A couch lift turns on 45 mm steel shafts in plain bushes. Each shaft ends flush with the outer face of the link, lug or thrust washer round it. Where a bush sits there, it is 50 mm outside and also flush. Something must stop the shaft from wandering out and the bush from creeping.

Each shaft end has an M8 thread in its middle, 20 deep, for a cap screw with a head 8 mm high. The link's eye is 90 mm across. At the tightest place a fixed rib stands 16 mm from the shaft's end, and the shaft travels along it.

The side force is small, since the shafts are loaded across their length. It is dry indoors, under a bellows. There are 20 such ends in a machine, so 8,000 a year.

At 8,000 a year for a plain keeper, one flat disc that suits every shaft end is the answer. It is laser-cut from S355 sheet, tumbled to take off the burr that would scrape the link, and blackened against rust.

The outside is 60 mm. That covers the 45 mm shaft and the 50 mm bush, and still overlaps the link by 5 mm all round, so neither shaft nor bush can come out. It also stays well inside the 90 mm eye.

The thickness is 4 mm. With the 8 mm screw head the stack is 12 mm high, which leaves 4 mm to the rib at the tightest place. The force along the shaft is small, so a thicker disc would only use up that gap. The 9 mm hole clears the M8 screw.

The part in CadQuery (millimetres):

```python
"""End washer."""

import cadquery as cq

END_WASHER = (60, 9, 4)


def ring(outside, inside, height):
    return (
        cq.Workplane("XY")
        .circle(outside / 2)
        .circle(inside / 2)
        .extrude(height)
    )


result = ring(*END_WASHER)
```
